A hoist's load chain must not climb out of its sheave when it runs slack. Two rollers, one each side of the top, keep it in. We need 16,000 a year.

Each roller's axis is parallel to the sheave's and 50.4 mm from it. It turns in plain 8.2 mm holes in two steel plates, each 6 mm thick, whose inner faces are 44 mm apart. Nothing should stand out beyond the plates. The chain runs midway between them and is made of 8 mm wire. Seated in the sheave, its flat links reach 35.7 mm from the sheave's axis. The upright links, one wire thick at mid-width, reach 44.6 mm. The sheave itself has a radius of 35 mm.

A seated chain should not touch the roller. Loads are knocks from a lifting link, not the hoisted load. There is dust, damp and some chain oil.

The two kinds of link stand at different heights, so the roller needs two diameters. A 24 mm barrel comes to 38.4 mm from the sheave's axis, just outside the flat links, and stops them before they leave their pockets. The upright links pass through a waist of 10 mm diameter with 0.8 mm to spare. A 12 mm waist would rub on them. The waist is 11 mm wide, which gives the 8 mm wire 1.5 mm on each side.

Barrel and journals are one piece, turned from C45 bar and hardened to 40 HRC against the knocks of the links. The barrel is 43 mm long, so it has 0.5 mm of play at each plate and its shoulders keep the roller in place without clips. The 8 mm journals end 0.5 mm inside the plates' outer faces. Chamfers help them into their holes when the second plate is put on. The surface is blackened.

The model, in FreeCAD:

```python
"""Guide roller."""

import FreeCAD as App
import Part
from FreeCAD import Vector

END_PLAY = 0.5
PLATE_IN = 22
PLATE_T = 6
PLATE_OUT = PLATE_IN + PLATE_T
ROLLER_D, ROLLER_WAIST, ROLLER_GROOVE, ROLLER_PIN = 24, 10, 11, 8


def steps(z, *lengths):
    """Outline (r, z) of a shaft from z on; each length is: diameter, where it ends, and chamfers at its start and end."""
    points = []
    for d, end, *edges in lengths:
        first, last = edges or (0, 0)
        points += [(d / 2 - first, z), (d / 2, z + first), (d / 2, end - last), (d / 2 - last, end)]
        z = end
    return list(dict.fromkeys(points))


def both_ends(half):
    return [(r, -z) for r, z in half[:0:-1]] + half[1:]


ROLLER = both_ends(steps(0, (ROLLER_WAIST, ROLLER_GROOVE / 2), (ROLLER_D, PLATE_IN - END_PLAY, 0, 1), (ROLLER_PIN, PLATE_OUT - END_PLAY, 0, 0.5)))
outline = ROLLER
bore = 0

points = [(bore / 2, outline[0][1]), *outline, (bore / 2, outline[-1][1])]
profile = Part.makePolygon([Vector(r, 0, z) for r, z in points + points[:1]])
body = Part.Face(profile).revolve(Vector(0, 0, 0), Vector(0, 0, 1), 360)

result = body
Part.show(result)
```
